Carries an upright servo above a belt drive and encloses their coupling. Millimetres from the drive axis: x rearward, y across, z up from the housing's top.
- Housing below: x -33.5 to 49.5, y ±34.5, with M4 threads at (±16, ±29.5). A bearing flange, 50 in diameter, stands 2 above it; its screw heads, on a 42 circle, reach z 5.
- Above, at z 44: a spacer 60 square with a 50 mm pilot 3 deep, held with the motor by four M5 on a 70 circle.
- Round the spacer: a cover with the housing's outline, held by M3 screws 3.5 in from each corner.
- Coupling: 32 in diameter, z 2.5 to 37.5. Its clamp screws face the rear at (y -10.5, z 8) and (10.5, 32), and must be within reach with the motor in place.
- The leads' slack needs a place behind the motor.
- Torque 1.91 N m peak; motor 200 V, 1.4 kg, cooled through its flange. Its heat and the frame's earth pass through this part to the housing.
- 1,500 a year.

Pulley shaft and motor shaft must line up, and both neighbours have 50 mm pilots. So one 50 mm bore runs right through and centres both, and no second set-up can shift one against the other.

Apart from screw and driver holes, the section is the same at any height, which makes this a 6063 extrusion, 44 mm long and faced at both ends. A cross-shaped void takes out metal between the screws, and a well behind it holds the leads' slack behind a 4 mm rear wall. The solid corners carry the motor's heat down.

- The four M4 screws lie partly under the 60 mm spacer, so their heads are sunk 6 mm.
- M5 threads for the motor are 11.5 mm deep; M3 threads for the cover are 9.5 mm deep.
- Two 6.5 mm holes in the back line up with the coupling's screws, so a driver reaches them with the motor in place.

The four outer sides are powder coated. Both end faces, the bore, the threads and the M4 heads' seats stay bare: coating there would hinder heat and earth and spoil the fits.

The part in build123d (millimetres):

```python
"""Motor mount."""

import math
from build123d import *

TOWER_L, TOWER_W, TOWER_R = 83, 69, 2.5
HOUSING_H = 50
MOUNT_H = 44
LID_SCREW_IN = 3.5
FRONT = -33.5  # the tower's front, from the motor's axis
REAR = FRONT + TOWER_L
FLANGE_SEAT = 47
FLANGE_T = 5
LOBE_W, LOBE_REACH, LOBE_R = (28, 16), 29, 2
WELL_X, WELL_W = (34, 45.5), 44  # room for the leads' slack
MOUNT_SCREW, MOUNT_CBORE, MOUNT_SINK = (16, 29.5), 7.5, 6
HATCH_D = 6.5  # a driver reaches each hub's screw through the back of the mount
MOTOR_PCD = 70
MOTOR_THREAD = 11.5
PILOT_D = 50
HUB_L = 11
HUB_SCREW = (10.5, 4)
SPIDER_L = 13
HUB_Z = FLANGE_SEAT + FLANGE_T + 0.5
LEAD_IN = 0.4  # chamfer of the 50 mm bore and the driver holes
CLEARANCE = {2: 2.2, 3: 3.4, 4: 4.5, 5: 5.5}
COARSE = {2: 0.4, 3: 0.5, 4: 0.7, 5: 0.8, 6: 1}
UP = (0, 0, 1)
DOWN = (0, 0, -1)
AFT = (1, 0, 0)
UNDER = (Align.CENTER, Align.CENTER, Align.MAX)
BOTH = (-1, 1)


def four(x, y, z):
    return [(i * x, j * y, z) for i, j in ((1, 1), (-1, 1), (-1, -1), (1, -1))]


def on_circle(d, z):
    return four(d / 2 * math.cos(math.pi / 4), d / 2 * math.sin(math.pi / 4), z)


def lid_screws(z):
    return [(x + (FRONT + REAR) / 2, y, z) for x, y, _ in four(TOWER_L / 2 - LID_SCREW_IN, TOWER_W / 2 - LID_SCREW_IN, z)]


def hatches(x):
    """In line with the two hubs' screws, from the mount's underside."""
    return [(x, side * HUB_SCREW[0], HUB_Z - HOUSING_H + HUB_L + SPIDER_L / 2 + side * (SPIDER_L + HUB_L) / 2) for side in BOTH]


def box(u0, u1, v0, v1, r=0):
    return [(u0, v0, r), (u1, v0, r), (u1, v1, r), (u0, v1, r)]


def centred(w, h, r=0, v=0):
    return box(-w / 2, w / 2, v - h / 2, v + h / 2, r)


TOWER = box(FRONT, REAR, -TOWER_W / 2, TOWER_W / 2, TOWER_R)
LOBES = [centred(2 * LOBE_REACH, LOBE_W[0], LOBE_R), centred(LOBE_W[1], 2 * LOBE_REACH, LOBE_R)]
WELL = box(*WELL_X, -WELL_W / 2, WELL_W / 2, 3)


def outline(corners, plane=Plane.XY):
    """A sketch through the corners, each rounded by its radius."""
    with BuildSketch(plane) as sketch:
        Polygon(*[corner[:2] for corner in corners], align=None)
        for u, v, *radius in corners:
            if any(radius):
                fillet(sketch.vertices().sort_by_distance((u, v, 0))[0], radius[0])
    return sketch.sketch


def bore(points, out, d, depth, lead=0):
    """Flat-bottomed holes into the face that looks along out, with a chamfer at the mouth."""
    with Locations(*[Plane(point, z_dir=out) for point in points]):
        Cylinder(d / 2, depth, align=UNDER, mode=Mode.SUBTRACT)
        if lead:
            Cone(d / 2, d / 2 + lead, lead, align=UNDER, mode=Mode.SUBTRACT)


def tapped(points, out, d, depth):
    """Blind threads; the core hole runs three pitches deeper."""
    bore(points, out, d, depth)
    bore(points, out, d - COARSE[d], depth + 3 * COARSE[d])


with BuildPart() as mount:
    extrude(outline(TOWER), MOUNT_H)
    for z, out in ((0, DOWN), (MOUNT_H, UP)):
        bore([(0, 0, z)], out, PILOT_D, MOUNT_H, LEAD_IN)
    for void in (*LOBES, WELL):
        extrude(outline(void), MOUNT_H, mode=Mode.SUBTRACT)
    bore(four(*MOUNT_SCREW, MOUNT_H), UP, CLEARANCE[4], MOUNT_H)
    bore(four(*MOUNT_SCREW, MOUNT_H), UP, MOUNT_CBORE, MOUNT_SINK)
    tapped(on_circle(MOTOR_PCD, MOUNT_H), UP, 5, MOTOR_THREAD)
    tapped(lid_screws(MOUNT_H), UP, 3, 9.5)
    bore(hatches(REAR), AFT, HATCH_D, REAR - LOBE_REACH + LOBE_R, LEAD_IN)

result = mount.part
```
